We need a bracket that holds the fixed end of an energy chain beside a lift's mast. The chain follows a 600 mm stroke.

Take the mast's flat side as datum. It offers two M5 threads, one above the other, 26 mm apart. The chain's end piece is a 44 × 44 mm block. Its bearing face stands square to the mast, and that plane lies 36 mm to one side of the M5 threads, with the block beyond it. The block's middle is 27 mm out from the mast and level with the middle of the two threads. It has two M4 threads in line, 9.5 and 44.5 mm from the mast.

Allow 50 N for chain, cables and hose, in any direction. The place is a dry cabinet. We build 200 a year.

Two faces at right angles, one on the mast and one behind the chain's end piece, make this a simple angle. I cut it from 3 mm S235 by laser and bend it once. At 200 a year that needs no tool of its own. Zinc plating is enough in a dry cabinet.

Both legs are 44 mm wide, like the end piece. The standing leg reaches 50 mm from the mast, 1 mm past the block. The block begins 5 mm from the mast and the bend ends at 6 mm, so the leg backs 43 of the block's 44 mm. The foot is 48 mm long and takes the M5 screws through 5.5 mm holes, 36 mm from the bearing face.

The inner M4 hole needs care. It is 4.5 mm wide and centred 9.5 mm from the mast, so its edge lies only 1.25 mm beyond the end of the bend. Cut in the flat, it could be pulled out of round. This one hole is therefore drilled in a jig after bending. The other three lie more than 27 mm clear of the bend and are cut with the blank.

The part in FreeCAD (millimetres):

```python
"""Mast angle. z = 0 lies on the mast's side and z points away from it; x runs up the mast, and the bearing face for the chain's end piece is y = 0."""

import math
import FreeCAD as App
import Part
from FreeCAD import Vector

CLEAR = {3: 3.4, 4: 4.5, 5: 5.5, 6: 6.6, 8: 9, 10: 11, 12: 13.5, 16: 17.5}
MAST = (200, 100, 8, 12)  # w, h, wall, r
CHAIN_X = -127
CHAIN_END = (44, 44)
CHAIN_SCREWS = (-17.5, 17.5)
ANGLE_T, ANGLE_L, ANGLE_SCREWS = 3, 48, [(-13, -36), (13, -36)]  # the brackets of the chain's ends

face = -MAST[0] / 2
t, half, middle = ANGLE_T, CHAIN_END[1] / 2, face - CHAIN_X
top = middle + CHAIN_END[0] / 2 + 1


def point(y, z):
    return Vector(-half, y, z)


def bend(radius):
    """The quarter arc from the sheet on the mast up to the flange."""
    s = radius * math.sqrt(0.5)
    return Part.Arc(point(-2 * t, 2 * t - radius), point(-2 * t + s, 2 * t - s), point(-2 * t + radius, 2 * t)).toShape()


# The bent sheet, seen along x
profile = Part.Wire([
    Part.makeLine(point(-ANGLE_L, 0), point(-2 * t, 0)),
    bend(2 * t),
    Part.makeLine(point(0, 2 * t), point(0, top)),
    Part.makeLine(point(0, top), point(-t, top)),
    Part.makeLine(point(-t, top), point(-t, 2 * t)),
    bend(t),
    Part.makeLine(point(-2 * t, t), point(-ANGLE_L, t)),
    Part.makeLine(point(-ANGLE_L, t), point(-ANGLE_L, 0)),
])
part = Part.Face(profile).extrude(Vector(2 * half, 0, 0))

# Rounded corners at the free ends of both legs
corners = []
for e in part.Edges:
    c = e.CenterOfMass
    if abs(abs(c.x) - half) < 1e-6 and (abs(c.y + ANGLE_L) < 1e-6 or abs(c.z - top) < 1e-6):
        corners.append(e)
part = part.makeFillet(3, corners)

holes = [Part.makeCylinder(CLEAR[5] / 2, t + 2, Vector(x, y, -1)) for x, y in ANGLE_SCREWS]
holes += [Part.makeCylinder(CLEAR[4] / 2, t + 2, Vector(0, 1, middle + u), Vector(0, -1, 0)) for u in CHAIN_SCREWS]

result = part.cut(holes)
Part.show(result)
```
